- The table of a linear module: customers bolt tools to it with M6 nuts to DIN 508.
- It rests on four pads, each 36 x 12 mm, centred 50 mm either way along the travel and 44 mm either way across. Each pad has M6 threads 12.5 mm either side of its centre.
- The two pads at one end are driven; the other two are pulled along. Three pads have a 6 mm dowel at the centre, standing 8 mm proud: both driven ones and, seen from above with the driven end ahead, the right-hand one of the others.
- Loads: 12 kN downward, possibly all spread along the centre line, and 2.8 kN along the travel.
- The body below is 145 mm wide; the table may not be wider. Height above the pads: at most 30 mm.
- A switch in the body's side senses a 4 x 3 mm magnet, 68 mm from the centre line. Some customers add a switch cam at the edge.
- Yearly need: 1,000.

T-slots along the whole length make this an extrusion. I use 6063-T6, face both sides after sawing, and anodise it black. It is 190 mm long, 145 wide and 20 thick.

Four slots with 8 mm necks lie 20 and 58 mm from the centre line. That leaves solid strips over the pads for eight M6 screws, whose heads sink below the face. Under each slot 8 mm of metal remains, and this is the weak section. With 12 kN spread along the centre line, the inner slot edge sees 6,000 x 31.25 / (190 x 8² / 6) = 93 MPa, against a yield of about 160.

One dowel enters a round hole. The other two enter short slots across the travel, so they hold the pads along it without fighting over their spacing. Three dowels also let the plate seat only one way round. The magnet is glued into a pocket in the underside, and an M4 hole in the edge takes a cam.

The part in FreeCAD (millimetres):

```python
"""Plate."""

import math

import FreeCAD as App
import Part
from FreeCAD import Vector

CLEAR = {3: 3.4, 4: 4.5, 5: 5.5, 6: 6.6}
COUNTERBORE = {4: 8, 5: 9.5, 6: 11}
LEAD_IN, REAM_STOCK, GLUE_PLAY = 0.5, 0.2, 0.1
FRAME_W = 145
DIE_R = 0.5
PIN_ROOM = 9
PIN_FIT = 0.02
PIN_SLOT = 1  # one dowel stands in a round hole; the others have this much room across the travel
RAIL_Y = 44
SIDES = (RAIL_Y, -RAIL_Y)
CARRIAGE_PITCH = 100
PAD_SCREW_X = 12.5
DOWEL_D = 6
PLATE_L, PLATE_H, PLATE_EDGE = 190, 20, 1
T_SLOTS = (58, 20, -20, -58)  # for DIN 508 nuts M6 x 8
T_NECK_W, T_NECK_H, T_HEAD_W, T_HEAD_H = 8, 5, 14.5, 7
PLATE_GRIP = 10
PAD_CENTRES = [(s * CARRIAGE_PITCH / 2, s * y) for s in (1, -1) for y in SIDES]
PLATE_DOWELS = PAD_CENTRES[:3]  # two square the plate on the driven pads, at +X; the third spaces the pulled pads and keys the plate one way round
PLATE_SCREWS = [(x + s * PAD_SCREW_X, y) for x, y in PAD_CENTRES for s in (1, -1)]
MAGNET_D, MAGNET_L, MAGNET_Y = 4, 3, -68  # in the underside, over the switch groove
CAM_SCREW_X, CAM_SCREW_Z = -75, 12  # an M4 hole in the edge takes the host's switch cam
PLATE_RIM = FRAME_W / 2 - T_SLOTS[0] - T_HEAD_W / 2
UPRIGHT = App.Rotation()
UNDERSIDE = App.Rotation(Vector(1, 1, 0), 180)  # X to Y, Z to -Z
FRONT = App.Rotation(Vector(1, 0, 0), 90)  # Z to -Y


def rounded(corners):
    """A square-cornered polygon through (y, z, corner radius), in the YZ plane."""
    points = [Vector(0, y, z) for y, z, radius in corners]
    runs = []
    for i, point in enumerate(points):
        radius = corners[i][2]
        before = (points[i - 1] - point).normalize()
        after = (points[(i + 1) % len(points)] - point).normalize()
        middle = point + (before + after) * (radius * (1 - math.sqrt(0.5)))
        runs.append((point + before * radius, middle, point + after * radius))
    edges = []
    for i, (start, middle, end) in enumerate(runs):
        edges.append(Part.LineSegment(runs[i - 1][2], start).toShape())
        if corners[i][2]:
            edges.append(Part.Arc(start, middle, end).toShape())
    return Part.Face(Part.Wire(edges))


def flipped(corners):
    return [(-u, v, radius) for u, v, radius in reversed(corners)]


def symmetric(half):
    return rounded(half + flipped(half))


def placed(shape, position, rotation=UPRIGHT):
    return shape.transformed(App.Placement(position, rotation).toMatrix())


def bore(d, depth, lead_in=0):
    """A flat-ended hole, sunk from z = 0."""
    hole = Part.makeCylinder(d / 2, depth, Vector(0, 0, -depth))
    if lead_in:
        hole = hole.fuse(Part.makeCone(d / 2, d / 2 + lead_in, lead_in, Vector(0, 0, -lead_in)))
    return hole


def drilled(d, depth):
    """A blind hole that ends in the drill's point."""
    point = Part.makeCone(0, d / 2, 0.3 * d, Vector(0, 0, -depth - 0.3 * d))
    return bore(d, depth).fuse(point)


def reamed(d, fit, depth):
    return drilled(d - REAM_STOCK, depth + 1).fuse(bore(d + fit, depth, LEAD_IN))


def slot_outline(width, z):
    x, r = PIN_SLOT / 2, width / 2
    return Part.Wire([
        Part.LineSegment(Vector(-x, -r, z), Vector(x, -r, z)).toShape(),
        Part.Arc(Vector(x, -r, z), Vector(x + r, 0, z), Vector(x, r, z)).toShape(),
        Part.LineSegment(Vector(x, r, z), Vector(-x, r, z)).toShape(),
        Part.Arc(Vector(-x, r, z), Vector(-x - r, 0, z), Vector(-x, -r, z)).toShape(),
    ])


def pin_slot(d):
    """The room of a dowel that locates one way only: a short slot along X with a lead-in, sunk from z = 0."""
    outline = slot_outline(d + PIN_FIT, -LEAD_IN)
    mouth = slot_outline(d + PIN_FIT + 2 * LEAD_IN, 0)
    slot = Part.Face(outline).extrude(Vector(0, 0, LEAD_IN - PIN_ROOM))
    return slot.fuse(Part.makeLoft([outline, mouth], True, True))


def t_slot():
    neck, head, top = T_NECK_W / 2, T_HEAD_W / 2, PLATE_H - T_NECK_H
    section = symmetric([(head, top - T_HEAD_H, DIE_R), (head, top, DIE_R), (neck, top, DIE_R), (neck, PLATE_H + 1, 0)])
    return section.extrude(Vector(PLATE_L, 0, 0))


plate = Part.makeBox(PLATE_L, FRAME_W, PLATE_H, Vector(-PLATE_L / 2, -FRAME_W / 2, 0))
long_edges = [e for e in plate.Edges if abs(e.Length - PLATE_L) < 1e-6]
plate = plate.makeChamfer(PLATE_EDGE, long_edges)
plate = plate.cut([placed(t_slot(), Vector(-PLATE_L / 2, y, 0)) for y in T_SLOTS])

screw_hole = bore(CLEAR[6], PLATE_H).fuse(bore(COUNTERBORE[6], PLATE_H - PLATE_GRIP))
holes = [placed(screw_hole, Vector(x, y, PLATE_H)) for x, y in PLATE_SCREWS]
hole, *slots = [Vector(x, y, 0) for x, y in PLATE_DOWELS]
holes.append(placed(reamed(DOWEL_D, PIN_FIT, PIN_ROOM), hole, UNDERSIDE))
holes += [placed(pin_slot(DOWEL_D), position, UNDERSIDE) for position in slots]
holes.append(placed(bore(4, PLATE_RIM + 1), Vector(CAM_SCREW_X, -FRAME_W / 2, CAM_SCREW_Z), FRONT))
holes.append(placed(bore(MAGNET_D + GLUE_PLAY, MAGNET_L), Vector(0, MAGNET_Y, 0), UNDERSIDE))

result = plate.cut(holes).removeSplitter()
Part.show(result)
```
